A vertical slide carries the moving end of a small energy chain. Design the bracket between them. Datum: the slide's axis, at the top face of its yoke; x right, y back, z up, in mm.

- Yoke: front edge at y -47, M4 threads at x -20 and 10, y -39.
- Chain end: lies in front against the plane y -53, with two M3 screws at x -48.5 and -39.5, z 90.
- Four thin lines leave the chain above its end and must pass to the back at about x -42.5, z 109, protected from edges. Behind the bracket they go down through a bush in the yoke at x -39, y -37, whose collar is 17 mm across.
- The next slide's yoke passes at x -51.5 and beyond, behind y -47. Neighbouring brackets leave x -64 to 36 free.
- A fixed housing passes behind y -25.
- The cylinder's check valve, also fixed, reaches forward to y -45.5 at x 0. Its release button, 6 mm across, faces the front and must stay within reach. It is at z 40 when the slide is right up, and higher as the slide sinks.

The slide moves at 400 mm/s; allow 20 N at the chain's screws. Indoor use, near hot heads. 24 a year.

One upright face and one foot: a laser-cut blank of 4 mm 5052-H32 with a single bend of 4 mm inside radius. This alloy folds without cracking.

The upright lies between y -53 and -49, so it passes 2 mm in front of the next yoke. It runs from x -63 to 35, inside the free width, and is 142 mm high. The foot is only 63 mm wide, which keeps it 2.5 mm off the collar of the lines' bush, and reaches back to y -33, 8 mm short of the housing. A notch beside it ends the bend cleanly, because the sheet continues to the left past the foot.

The pull bends the foot line with 20 N × 90 mm: 1,800 / (63 × 4² / 6) = 11 MPa.

The M3 holes are tapped in the sheet. Above them a 15 mm square window with rounded corners takes a rubber grommet for the lines. The right side slopes away above z 69. Six 3.2 mm holes are spread over the sheet.

A plain upright would hide the check valve's release button: through the slide's upper 65 mm of travel it stands 3.5 mm in front of it, and the button couldn't be pressed. So the upright has a slot for a blunt pin, from x -6 to 6 and from z 34 up through the sloping edge, open at the top so that the slide can sink past the pin. The 57 mm of sheet to its left still carry the chain: 20 × 56 / (57 × 4² / 6) = 7 MPa.

The model, in CadQuery:

```python
"""Inner chain bracket. y = 0 is the upright's front face, the brief's y -53; x and z are the brief's."""

import math

import cadquery as cq

CLEARANCE = {3: 3.4, 4: 4.5, 5: 5.5, 6: 6.6, 8: 9, 10: 11}
YOKE_Z = 301
YOKE_T = 12
YOKE_TOP = YOKE_Z + YOKE_T
FIN_T, FIN_R, FIN_Y, FIN_LEFT, FIN_NECK, FIN_FOOT, FIN_FOOT_LEFT = 4, 4, 53, -63, -31, 20, -28
INNER_FIN = [(35, 69), (FIN_NECK, 137), (FIN_NECK, 142)]
INNER_FIN_HOLES = [(-57, 33), (-35, 35), (-24, 26), (1, 26), (12, 33), (-52, 73)]
FIN_SCREWS, FIN_SCREW_Y = (-20, 10), -39
FIN_WINDOW, FIN_WINDOW_X = 15, -42.5  # its grommet keeps the lines 3 off the next slide's yoke
FIN_WINDOW_Z = 109
FIN_SLOT, FIN_SLOT_Z = 12, 34  # a pin reaches the check valve's release button through it
SLIM = dict(pitch=24, high=14, wide=25, cheek=4.5, pivot=5, stop=60)
SLIM_X = -44
SLIM_Z = 408
SLIM_SCREWS = (4.5, 29)


def pocket(x, z, radius):
    """A cutter with rounded corners from x[0] to x[1] and z[0] to z[1], through the upright."""
    return (
        cq.Workplane("XZ")
        .center(sum(x) / 2, sum(z) / 2)
        .rect(x[1] - x[0], z[1] - z[0])
        .extrude(-FIN_T)
        .edges("|Y")
        .fillet(radius)
    )


FIN_CHAIN_Z = SLIM_Z + SLIM["pitch"] - SLIM_SCREWS[1] - YOKE_TOP

bend, right, top = FIN_R + FIN_T, INNER_FIN[0][0], INNER_FIN[-1][1]
upright = (
    cq.Workplane("XZ")
    .polyline([
        (FIN_LEFT, 0),
        (FIN_FOOT_LEFT - FIN_T, 0),
        (FIN_FOOT_LEFT - FIN_T, bend + 2),
        (FIN_FOOT_LEFT, bend + 2),
        (FIN_FOOT_LEFT, bend),
        (right, bend),
        *INNER_FIN,
        (FIN_LEFT, top),
    ])
    .close()
    .extrude(-FIN_T)
)

outer_mid = bend - bend * math.sqrt(0.5)
inner_mid = bend - FIN_R * math.sqrt(0.5)
foot = (
    cq.Workplane("YZ", origin=(FIN_FOOT_LEFT, 0, 0))
    .moveTo(0, bend)
    .threePointArc((outer_mid, outer_mid), (bend, 0))
    .lineTo(FIN_FOOT, 0)
    .lineTo(FIN_FOOT, FIN_T)
    .lineTo(bend, FIN_T)
    .threePointArc((inner_mid, inner_mid), (FIN_T, bend))
    .close()
    .extrude(right - FIN_FOOT_LEFT)
)

window = pocket(*[(middle - FIN_WINDOW / 2, middle + FIN_WINDOW / 2) for middle in (FIN_WINDOW_X, FIN_WINDOW_Z)], 3)
slot = pocket((-FIN_SLOT / 2, FIN_SLOT / 2), (FIN_SLOT_Z, top), 3)  # runs out through the sloping edge
holes = cq.Workplane("XZ").pushPoints(INNER_FIN_HOLES).circle(3.2 / 2).extrude(-FIN_T)
chain_holes = (
    cq.Workplane("XZ")
    .pushPoints([(SLIM_X + s * SLIM_SCREWS[0], FIN_CHAIN_Z) for s in (-1, 1)])
    .circle(3 / 2)
    .extrude(-FIN_T)
)
foot_holes = (
    cq.Workplane("XY")
    .pushPoints([(x, FIN_Y + FIN_SCREW_Y) for x in FIN_SCREWS])
    .circle(CLEARANCE[4] / 2)
    .extrude(FIN_T)
)

result = upright.union(foot).cut(window).cut(slot).cut(holes).cut(chain_holes).cut(foot_holes)
```
